- Stops a board that a planer's cutter throws back toward the user. A row of these hangs across the infeed, 19 mm apart.
- Datum: centre of the 6 mm rod that it swings on. Boards move in +y, and z is up.
- The finished board's top lies at z −27; rough boards stand up to 3 mm higher.
- It hangs in a slot 5 mm wide. The slot's back wall, at y −9 and down to z −20, ends its backward swing. It can lift forward by 40 degrees.
- It must drop by its own weight, dust or not.
- The cutter pushes with about 80 N (1,800 W at 23 m/s), several times more in a jam. On a narrow board one piece takes it all.
- Quantity: 17 a machine, 68,000 a year.

At 68,000 a year this has to be a flat piece that falls out of a press. It is blanked from 4 mm steel C45, then hardened to 48 HRC, because the points must bite wood again and again. The 4 mm body has 0.5 mm of room on each side in its slot, and the 6.2 mm hole is loose on the rod, so it drops freely.

The lowest point hangs 29 mm below the rod, 2 mm under the finished face, so even the thinnest cut leaves it touching. It leans 16 degrees forward. A board that comes back pulls it toward upright, where there is no room, and it wedges.

Rough boards lift it by different amounts. Five teeth therefore lie on a spiral, 9 degrees apart, and whichever tooth touches leans by 16 degrees, give or take 5. A flat on its back meets the slot's wall at rest.

The model, in FreeCAD:

```python
"""Kickback pawl, drawn about the rod's centre: here boards move in +x, y is up, and z runs along the rod. Hangs by its weight. Its teeth lie on a spiral, so that the one on the board always leans by about the same angle, and wedges if the board comes back."""

import math
import FreeCAD as App
import Part
from FreeCAD import Vector

PAWL_T = 4
PAWL_PIVOT = (-99, 27)
PAWL_DROP = 2
PAWL_LEAN = 16


def tan(degrees):
    return math.tan(math.radians(degrees))


def polar(r, degrees, x=0, y=0):
    return x + r * math.cos(math.radians(degrees)), y + r * math.sin(math.radians(degrees))


def outline(points):
    """A closed profile through corners (x, y) or (x, y, radius)."""
    at = [Vector(*p[:2]) for p in points]
    rounds = []
    for a, b, c, (_, _, *r) in zip(at[-1:] + at, at, at[1:] + at[:1], points):
        if r:
            u, v = (b - a).normalize(), (c - b).normalize()
            leg = r[0] * math.tan(u.getAngle(v) / 2)
            rounds.append((b - u * leg, b + (v - u).normalize() * (math.hypot(r[0], leg) - r[0]), b + v * leg))
        else:
            rounds.append((b,))
    edges = []
    for this, following in zip(rounds, rounds[1:] + rounds[:1]):
        if len(this) > 1:
            edges.append(Part.Arc(*this).toShape())
        edges.append(Part.LineSegment(this[-1], following[0]).toShape())
    return Part.Face(Part.Wire(edges))


reach, step = (PAWL_PIVOT[1] + PAWL_DROP) / math.cos(math.radians(PAWL_LEAN)), 9
tips = [(reach * math.exp(-tan(PAWL_LEAN) * math.radians(step * k)), PAWL_LEAN - 90 - step * k) for k in range(5)]
saw = [p for r, a in tips for p in ((*polar(r - 1.5, a + 1), 0.3), polar(r, a))][1:]

pawl = outline(
    [(-8, 8, 7.9), (8, 8, 7.9), (8, -3, 8), (12, -14, 8), *saw, (-9, -19, 1), (-9, -16, 1), (-8, -12, 4)]
).extrude(Vector(0, 0, PAWL_T))

result = pawl.cut(Part.makeCylinder(6.2 / 2, PAWL_T))
Part.show(result)
```
